- Datum: joint face Z = 0, shaft axis, Z up. This part closes a vane motor from below and carries everything that hangs on its shaft.
- Cam ring, 136 mm, stands on Z = 0 and is held round its lowest 8 mm. Two 5 mm dowels at X = ±59.
- Eight M10 × 75 screws pass up on a 75 mm radius, evenly spaced, one of them on +X.
- Thrust washer: 86.9 mm diameter, 5 mm thick, top 0.04 mm above Z = 0. Below it a roller bearing, 85 mm diameter, 12.25 mm high, and a 0.3 mm shim.
- Shaft: 55 mm, needs a guide and a pressure seal.
- A flange turning with the shaft lies at Z = −53; a dust seal between needs 7 mm.
- Load: up to 76 kN down on the bearing; oil up to 250 bar.
- Outdoors. 500 a year.

The bearing hangs its load on an inside step, so the cover becomes a bowl under a flange. Sand-cast ductile iron gives the outer form. Recess, bore and holes are cut from the solid, over a third of the iron poured; a round bar would lose over half.

The bore steps down from the joint face: 87 mm for the washer, 85 for the bearing, 60 for a bronze bush 20 mm long, then 55.2 round the shaft with a seal groove. The bearing seat is 17.5 mm deep, so washer, bearing and shim finish just above the joint face. The bowl is 118 mm across. At the seal groove, where its wall is thinnest, 250 bar stretches it at about 60 MPa, well within the iron's strength.

A height of 46 mm leaves the dust seal its 7 mm. The screw heads are sunk 10 mm into the flange, away from knocks. An O-ring groove seals the joint, and a small cast lug hangs under the flange.

Ring recess and bush seat are ground in one holding to keep the rotor central.

CAD program (FreeCAD, mm):

```python
"""Lower cover."""

import math

import FreeCAD as App
import Part
from FreeCAD import Vector

M10_CLEAR = 11
BODY_R, BODY_EDGE, RIM_CHAMFER, DRAFT, CAST_FILLET = 85, 2, 4, 2, 3
STATOR_R = 68
REGISTER = 8
TIE_SCREWS = 8
TIE_SCREW_R = 75
TIE_SINK = 10
TIE_SINK_D = 17
RUN = 0.04
DOWEL_D = 5
DOWEL_X = 59
DOWEL_HOLE = 11
DOWEL_TIGHT = DOWEL_D - 0.02
O_RING_R, O_RING_GROOVE, O_RING_DEPTH = 64.4, 3.6, 1.9  # O-ring 126 x 2.5
JOURNAL_D = 55
COVER_FLANGE, COVER_H, BOWL_R, BOWL_FOOT_R, BOWL_KNEE = 19, 46, 59, 45, 30
COVER_LUG_AT, COVER_LUG_WAY, COVER_LUG_R, COVER_LUG_H = 64, 202.5, 10, 10
THRUST_D = 85
CAGE_H = 7.5
SEAT_WASHER_H = 4.75
WASHER_BORE = (87, 6)
THRUST_WASHER = 5
SHIM_T = 0.3
THRUST_SEAT = THRUST_WASHER + CAGE_H + SEAT_WASHER_H + SHIM_T - RUN
BUSH_SEAT = (60, 37.6)
SEAL_GAP = 0.1
COVER_BORES = [(THRUST_D, THRUST_SEAT), BUSH_SEAT, (JOURNAL_D + 2 * SEAL_GAP, COVER_H)]
SEAL_GROOVE = (62.5, -42.7, 3.3)  # glide ring 55 x 62.5
SIDES = (-1, 1)


def polar(r, angle):
    return r * math.cos(math.radians(angle)), r * math.sin(math.radians(angle))


def rounded(corners):
    """A closed outline in XZ through corners (x, z, radius), each rounded with its own radius."""
    points = [Vector(x, 0, z) for x, z, _ in corners]
    turns = []
    for i, (_, _, r) in enumerate(corners):
        here = points[i]
        a = (points[i - 1] - here).normalize()
        b = (points[(i + 1) % len(points)] - here).normalize()
        if r:
            half = a.getAngle(b) / 2
            run = r / math.tan(half)
            middle = here + (a + b).normalize() * (r / math.sin(half) - r)
            turns.append((here + a * run, middle, here + b * run))
        else:
            turns.append((here, None, here))
    edges = []
    for (start, middle, end), (following, _, _) in zip(turns, turns[1:] + turns[:1]):
        if middle is not None:
            edges.append(Part.Arc(start, middle, end).toShape())
        edges.append(Part.LineSegment(end, following).toShape())
    return Part.Face(Part.Wire(edges))


def turned(*points):
    """A round piece about Z, from half its section as (diameter, z) or (diameter, z, radius)."""
    face = rounded([(p[0] / 2, p[1], p[2] if len(p) > 2 else 0) for p in points])
    return face.revolve(Vector(0, 0, 0), Vector(0, 0, 1), 360)


def recess(groove, mouth):
    """A groove (diameter, start, width) that opens toward the diameter mouth."""
    d, z, w = groove
    return turned((d, z), (mouth, z), (mouth, z + w), (d, z + w))


def drilled(at, along, *steps):
    """A drilled hole from a point, as steps (diameter, depth); the last ends in the drill's point."""
    points, z = [(0, 0)], 0
    for d, depth in steps:
        points += [(d, z), (d, depth)]
        z = depth
    hole = turned(*points, (0, z + 0.3 * d))
    hole.Placement = App.Placement(Vector(*at), App.Rotation(Vector(0, 0, 1), Vector(*along)))
    return hole


def tie_screw_places():
    return [polar(TIE_SCREW_R, k * 360 / TIE_SCREWS) for k in range(TIE_SCREWS)]


def face_groove(z):
    return turned((2 * O_RING_R - O_RING_GROOVE, z), (2 * O_RING_R + O_RING_GROOVE, z),
                  (2 * O_RING_R + O_RING_GROOVE, z + O_RING_DEPTH), (2 * O_RING_R - O_RING_GROOVE, z + O_RING_DEPTH))


def register():
    """The recess for the stator ring, from its mouth to the joint face."""
    return [(2 * STATOR_R + 1, REGISTER), (2 * STATOR_R, REGISTER - 0.5), (2 * STATOR_R, 0)]


def cover_lug():
    root = 2 * (COVER_LUG_R + math.tan(math.radians(DRAFT)) * COVER_LUG_H)
    skirt = root + 2 * CAST_FILLET + 1
    return turned((0, 1 - COVER_FLANGE), (skirt, 1 - COVER_FLANGE), (skirt, -COVER_FLANGE), (root, -COVER_FLANGE, CAST_FILLET),
                  (2 * COVER_LUG_R, -COVER_FLANGE - COVER_LUG_H, BODY_EDGE), (0, -COVER_FLANGE - COVER_LUG_H))


def cover_casting():
    """The casting of the lower cover, with its rim chamfered."""
    rim = 2 * BODY_R
    body = turned((0, REGISTER), (rim - 2 * RIM_CHAMFER, REGISTER), (rim, REGISTER - RIM_CHAMFER),
                  (rim, 1 - COVER_FLANGE), (rim - 2, -COVER_FLANGE), (2 * BOWL_R, -COVER_FLANGE, 4),
                  (2 * BOWL_R - 4, -BOWL_KNEE - 6, 16), (2 * BOWL_FOOT_R, -COVER_H), (0, -COVER_H))
    # a cast lug under the flange, between two screws
    lug = cover_lug().translated(Vector(*polar(COVER_LUG_AT, COVER_LUG_WAY), 0))
    return body.fuse(lug).removeSplitter()


def cover_bore():
    """The stepped bore from the top down. Each seat has a lead-in; the edge at the thrust washer stays sharp, to seal."""
    d, z = WASHER_BORE[0], -WASHER_BORE[1]
    points = [*register(), (d, 0), (d, z)]
    for d, depth in COVER_BORES:
        points += [(d + 1, z), (d, z - 0.5), (d, -depth)]
        z = -depth
    return points


cover = cover_casting()
cover = cover.cut(turned((0, REGISTER), *cover_bore(), (0, -COVER_H)))
cover = cover.cut(recess(SEAL_GROOVE, JOURNAL_D - 2))
cover = cover.cut(face_groove(-O_RING_DEPTH))
for side in SIDES:
    cover = cover.cut(drilled((side * DOWEL_X, 0, 0), (0, 0, -1), (DOWEL_TIGHT, DOWEL_HOLE), (DOWEL_D - 0.2, DOWEL_HOLE + 1)))
for x, y in tie_screw_places():  # heads sunk from below
    cover = cover.cut(drilled((x, y, -COVER_FLANGE), (0, 0, 1), (TIE_SINK_D, TIE_SINK), (M10_CLEAR, COVER_FLANGE + REGISTER)))

result = cover.removeSplitter()
Part.show(result)
```
